Could you do the cover for the back of a robot arm's big joints? Technicians take it off to reach the electronics, and people lean on it: 200 N from the side.

Heights are from the joint's front face, angles from the side port. The housing is cast aluminium, Ø115, and its rim is a plane tilted 21° through z = 103, high at the port. A 111 mm bore runs 6.5 mm down inside the rim. A 2 mm foam gasket lies on the rim and should be squeezed to 1.3. Three M3 hexagon posts, 5.5 across flats, end at z = 125.6 on radius 38, at 60°, 180° and 300°. Wire loops reach z = 133.7 at 7.5 and 43 mm from the axis toward the port, and 130.4 on radius 44 at 120°. A stick-on disc of Ø86 will hide and seal the screws. IP54, 0 to 40 °C, 3,000 a year.

At 3,000 a year a mould pays its way, and ABS takes knocks. The wall is 3.4 mm and the roof 2.8, with 0.75° of draft outside.

The posts are slender and carry a circuit board, so they shouldn't take the 200 N. A lip does: it reaches 3 mm below the rim into the housing's bore, with 0.2 mm of play all round at its root, which is Ø110.6. A mould holds ABS only to about ±0.1 mm of radius here, and 20 °C either way moves the lip another 0.07 against the aluminium. With 0.05 mm at the root, which draft makes 0.07 at the rim, a large cap would jam by 0.1 mm in the heat, and a small one would have 0.24 mm of play in the cold, where nests with 0.1 would push the posts first.

Twenty-four upright ribs with their crests on Ø111.2 take up the lip's play, and crush where the bore leaves them too little room. Without play, a push of 200 N puts at most 33 N on one rib, or 20 MPa on its crest, about half of what ABS takes. A hot day flattens the ribs to the bore, so in the cold the lip can have 0.14 mm of play. A push then lands on fewer ribs, whose crests can reach the full 40 MPa and give by 0.02 mm until five of them share it. The nests, on radius 38, can sit 0.12 mm too far in. That adds up to 0.28, so the nests and the screw holes have 0.3 mm of play all round, and the lip still bears first.

Three bosses come down onto the posts. Each has a shallow nest that finds the hexagon, and a 2.4 mm floor under the screw head. The heads lie in wells, and the wells open into one recess, 1.8 mm deep, where the disc closes all three.

The roof tilts by 5° and rises toward the port, where the wire loops stand highest. The lower edge follows the housing's rim at 1.3 mm, which sets the gasket's squeeze once the bosses sit on the posts.

CAD program (build123d, mm):

```python
"""Large cap."""

import math
from types import SimpleNamespace as Sizes
from build123d import *

LAND_STEP = 0.1
LEAD = 0.4
CAP_HEAD = {2: 3.8, 2.5: 4.5, 3: 5.5, 4: 7, 5: 8.5}  # ISO 4762
LARGE = Sizes(
    name="Large", d=115, port_d=114, port_z=62, blend=8, band=9,
    rim_z=103, top_z=138, cap_edge=9, disc_d=86,
    # spigot and output flange
    spigot_d=106, socket_d=96, ledge_d=84, tuck=3, ledge_z=-10, screw=4, count=16, rim_screw=12,
    dowel=(3, 10), dowel_r=44.5, dowel_angle=5, flange_screw=16, flange_seat=-5.5, cable_tube=(13, 17), tube_seat=15, slide_d=112,
    # inside of the casting
    wall=4, port_wall=5, web=(42, 52), sleeve_d=94, sleeve_z=76, lug_w=10,
    # hat-type strain wave reducer, size 25: 12 M4 on 102 into the housing, 16 M4 on 77 at the output
    gear_d=110, bolts=12, bolt_r=51, bolt=35, spline_d=86, spline_r=38.5, spline=(3, 13), flex_d=63.6, race_d=88,
    race=(14, 34), brim_d=88, brim_z=37, cam=(4, 9, 13), cam_screw=(3, 10), cam_r=13.5,
    cam_seal=(38, 48, 4), cam_seal_z=-2, spline_ring=(67, 1.5), brim_ring=(91, 1.5),
    # motor, shaft and bearings
    stator_d=85, coil_d=81, air_d=56, iron=(45, 69), coils=(40.5, 73.5), rotor_bore=32,
    front_bearing=(35, 47, 7), front_z=32.5, seal=(35, 42, 4), seal_z=26.5, front_boss=54, pilot=2,
    rear_bearing=(25, 37, 7), rear_z=71, rear_boss=44, spring=(1.6, 2.8, 180), rear_d=102, rear_t=5, rear_r=47, rear_screw=12,
    shaft_bore=18, bush=(16, 19, 8), hub_d=24, flats=22.5, tail_d=22, tail_z=96.5,
    # brake, encoders and boards
    brake_d=64, brake_t=13, brake_r=28, brake_screw=(3, 16), brake_seat=10, brake_disc=48, brake_hub=30,
    ring_d=(31, 44), ring_z=100, post=3, post_af=5.5, post_r=38, low_post=20, board_post=25, low_stud=6, cap_screw=8,
    board_d=98, reader_hole=18, wire_r=50.5, bend=7.5, phase_wire=2, lead_r=37.5, lead_hole=8, lead_slot=5,
    line_plug=(5.2, 10.2, 17.5), motor_plug=(5.4, 12.4, 15), hub_plug=(15, 0), side_plug_r=35.5, notch_r=41,
    # N m at the joint: 1.8 from the motor, through 101:1 at 75 %; the reducer bears 140 on average, 204 at peak,
    # and 369 in an emergency stop, in which the brake loads it with 296
    rated=135, peak=150)
SMALL = Sizes(
    name="Small", d=78, port_d=77, port_z=47, blend=6, band=7,
    rim_z=76, top_z=107, cap_edge=6, disc_d=58,
    # spigot and output flange
    spigot_d=68, socket_d=60, ledge_d=48, tuck=2.5, ledge_z=-8, screw=3, count=8, rim_screw=10,
    dowel=(2.5, 8), dowel_r=26.5, dowel_angle=11, flange_screw=12, flange_seat=-4.5, cable_tube=(7.5, 10.5), tube_seat=9, slide_d=74,
    # inside of the casting
    wall=3.5, port_wall=4.5, web=(30, 36), sleeve_d=60, sleeve_z=53, lug_w=8,
    # hat-type strain wave reducer, size 14: 8 M3 on 64 into the housing, 8 M3 on 44 at the output
    gear_d=70, bolts=8, bolt_r=32, bolt=25, spline_d=50, spline_r=22, spline=(2.5, 8.5), flex_d=35.6, race_d=54,
    race=(9.5, 24), brim_d=53, brim_z=26, cam=(3, 6, 9), cam_screw=(2, 6), cam_r=7.75,
    cam_seal=(22, 28, 4), cam_seal_z=-2.5, spline_ring=(38, 0.8), brim_ring=(56, 1),
    # motor, shaft and bearings
    stator_d=52, coil_d=49, air_d=30, iron=(35.5, 47.5), coils=(32, 51), rotor_bore=20,
    front_bearing=(20, 27, 4), front_z=27.5, seal=(20, 26, 4), seal_z=22, front_boss=32, pilot=1.5,
    rear_bearing=(17, 26, 5), rear_z=49.5, rear_boss=30, spring=(1.2, 1.9, 65), rear_d=68, rear_t=4, rear_r=31, rear_screw=10,
    shaft_bore=11.5, bush=(10, 12, 6), hub_d=16, flats=14.5, tail_d=14, tail_z=68.5,
    # brake, encoders and boards
    brake_d=39, brake_t=10, brake_r=17, brake_screw=(2, 12), brake_seat=8, brake_disc=28, brake_hub=20,
    ring_d=(20, 29), ring_z=71, post=2.5, post_af=5, post_r=25, low_post=15, board_post=20, low_stud=3.5, cap_screw=6,
    board_d=66, reader_hole=13, wire_r=33.5, bend=5.5, phase_wire=1.2, lead_r=23, lead_hole=6, lead_slot=3,
    line_plug=(7.2, 8.9, 14.5), motor_plug=(4.6, 8.4, 14.5), hub_plug=(11.5, 300), side_plug_r=22, notch_r=26.5,
    # N m at the joint: the motor would give 21; the reducer bears 14 on average, 36 at peak,
    # and 70 in an emergency stop, in which the brake loads it with 54
    rated=14, peak=28)
RIM_SLOPE, TOP_SLOPE, CAP_DRAFT, BOSS_ROOT = 21, 5, 0.75, 0.8
CAP_WALL, CAP_ROOF, LIP_DEPTH, LIP_PLAY = 3.4, 2.8, 3, 0.4
RIBS, RIB_W, RIB_PRESS = 24, 0.8, 0.2                                    # the lip's crush ribs; their crests are this much wider than the housing's bore
NEST_PLAY = 0.3                                                          # all round the standoffs and the cap screws, so that the lip bears first
RIM_LAND = 2
RECESS = 1.8
GASKET_GAP = 1.3
BOARD_T = 1.6
HIGH_POST = 18
BOSS_FLOOR = 2.4
LUG_ANGLE = 45
POST_ANGLE = 60
RING_HUB = 1.5
MOTOR_SHIM = 0.5
OUTPUT_SHIM = 0.8
SHOULDER_SUNK, SHAFT_CLEAR = 2, 1                                        # the shaft's shoulder inside the brake; its tail and bush from the output ring and its shim
BEND = 3.4
for J in (LARGE, SMALL):
    J.mouth_d, J.room_d, J.pilot_d = J.gear_d + 0.4, J.d - 2 * J.wall, J.coil_d + 1
    J.front_end = J.front_z + J.front_bearing[2]
    J.brake_z = J.sleeve_z + J.rear_t
    J.reader_z = J.brake_z + J.low_post
    J.board_z = J.brake_z + J.board_post
    J.boss_z = J.board_z + BOARD_T + HIGH_POST
    J.land_d, J.cap_seat = J.seal[0] - LAND_STEP, J.d - 2 * RIM_LAND
    J.shoulder_z, J.hub_z = J.brake_z + J.brake_t - SHOULDER_SUNK, J.tail_z - RING_HUB
    J.bush_z = J.hub_z - OUTPUT_SHIM - SHAFT_CLEAR - J.bush[2]
    J.motor_shim, J.output_shim = (J.tail_d, J.brake_hub, MOTOR_SHIM), (J.tube_seat, J.bush[1] - 1, OUTPUT_SHIM)
    J.rim_start, J.bolt_start = 180 / J.count, LUG_ANGLE + 180 / J.bolts
    J.dowel_depth = 0.6 * J.dowel[1]
    J.web_thread, J.lug_thread = J.web[1] - J.web[0] + 2, J.rear_screw - J.rear_t + 1.5
    J.motor_plug_r = J.wire_r - 2 * BEND * J.phase_wire
    J.signal_plug_r = J.wire_r - 10
UP = (Align.CENTER, Align.CENTER, Align.MIN)
Z = Vector(0, 0, 1)


def sin(degrees):
    return math.sin(math.radians(degrees))


def cos(degrees):
    return math.cos(math.radians(degrees))


def tan(degrees):
    return math.tan(math.radians(degrees))


def polar(r, angle, z=0.0):
    return Vector(r * cos(angle), r * sin(angle), z)


def around(count, start=0.0):
    return [start + k * 360 / count for k in range(count)]


def axial(r, count, start, z, way=1):
    """Places on a circle whose z looks along +z (way 1) or -z."""
    return [Location(Plane(polar(r, a, z), x_dir=polar(1, a), z_dir=Z * way)) for a in around(count, start)]


def sloped(z, angle):
    """A plane through the axis at z that rises toward the side port."""
    return Plane((0, 0, z), x_dir=(cos(angle), 0, sin(angle)), z_dir=(-sin(angle), 0, cos(angle)))


def post_places(J, z):
    return axial(J.post_r, 3, POST_ANGLE, z)


def cap_rim(J):
    return sloped(J.rim_z, RIM_SLOPE).offset(GASKET_GAP)


def cap_body(J, wall=0.0, roof=0.0):
    """The cap's outside, or with a wall and a roof its inside, running on below the rim."""
    top, low, r = sloped(J.top_z, TOP_SLOPE).offset(-roof), J.rim_z - 40, J.d / 2 - wall
    with BuildPart() as body:
        with Locations((0, 0, low)):
            Cone(r + 40 * tan(CAP_DRAFT), r - 60 * tan(CAP_DRAFT), 100, align=UP, rotation=(0, 0, 180))
        split(bisect_by=top, keep=Keep.BOTTOM)
        fillet(body.faces().sort_by(Axis.Z)[-1].edges(), J.cap_edge - wall)
        with Locations(top.offset(-RECESS)):
            Cone(J.disc_d / 2 + 0.2 + 0.7 * roof, J.disc_d / 2 + 0.2 + 0.7 * roof + 2 * RECESS * tan(30), 2 * RECESS, align=UP, mode=Mode.SUBTRACT)
    return body.part


def cap_outside(J):
    """The outside with the three screw wells, which the disc hides."""
    well = CAP_HEAD[J.post] / 2 + 0.4
    with BuildPart() as body:
        add(cap_body(J))
        with Locations(*post_places(J, J.boss_z + BOSS_FLOOR)):
            Cone(well, well + 20 * tan(1), 20, align=UP, mode=Mode.SUBTRACT)
    return body.part


def cap_inside(J):
    """The inside with the three bosses; each has a hole, and a rim that finds its standoff."""
    boss, nest = CAP_HEAD[J.post] / 2 + 2.1, J.post_af / 2 / cos(30) + NEST_PLAY
    with BuildPart() as body:
        add(cap_body(J, CAP_WALL, CAP_ROOF))
        with Locations(*post_places(J, J.boss_z - 1)):
            Cone(boss, boss + 20 * tan(1), 20, align=UP, mode=Mode.SUBTRACT)
        fillet(body.edges(Select.NEW).filter_by(GeomType.ELLIPSE), BOSS_ROOT)
        with Locations(*post_places(J, J.boss_z - 1)):
            Cone(nest + 0.3, nest, 1, align=UP)
        with Locations(*post_places(J, J.boss_z)):
            Cone(J.post / 2 + NEST_PLAY + 0.04, J.post / 2 + NEST_PLAY, BOSS_FLOOR, align=UP)
    return body.part


def cap_lip(J):
    """The outside of the lip, which passes a push on the cap to the housing through its crush ribs."""
    root, draft = (J.cap_seat - LIP_PLAY) / 2, (GASKET_GAP + LIP_DEPTH) * tan(1)
    with BuildPart() as body:
        for rise, r in ((GASKET_GAP, root), (LEAD - LIP_DEPTH, root - draft), (-LIP_DEPTH, root - draft - LEAD)):
            with BuildSketch(sloped(J.rim_z + rise / cos(RIM_SLOPE), RIM_SLOPE)):
                Ellipse(r / cos(RIM_SLOPE), r)
        loft(ruled=True)
        # each rib starts inside the cap's wall, and slopes into the lip above its tip
        inner, crest = root - 0.5, (J.cap_seat + RIB_PRESS) / 2
        low, high = (LEAD - LIP_DEPTH) / cos(RIM_SLOPE), (GASKET_GAP + 0.5) / cos(RIM_SLOPE)
        for a in around(RIBS, 180 / RIBS):
            with BuildSketch(Plane((0, 0, J.rim_z + crest * cos(a) * tan(RIM_SLOPE)), x_dir=polar(1, a), z_dir=polar(1, a - 90))):
                Polygon((inner, low), (crest - draft, low + crest - draft - inner), (crest, high), (inner, high), align=None)
            extrude(amount=RIB_W / 2, both=True)
    return body.part


J = LARGE

with BuildPart() as piece:
    add(cap_outside(J))
    split(bisect_by=cap_rim(J))
    add(cap_lip(J))
    add(cap_inside(J), mode=Mode.SUBTRACT)

result = piece.part
```
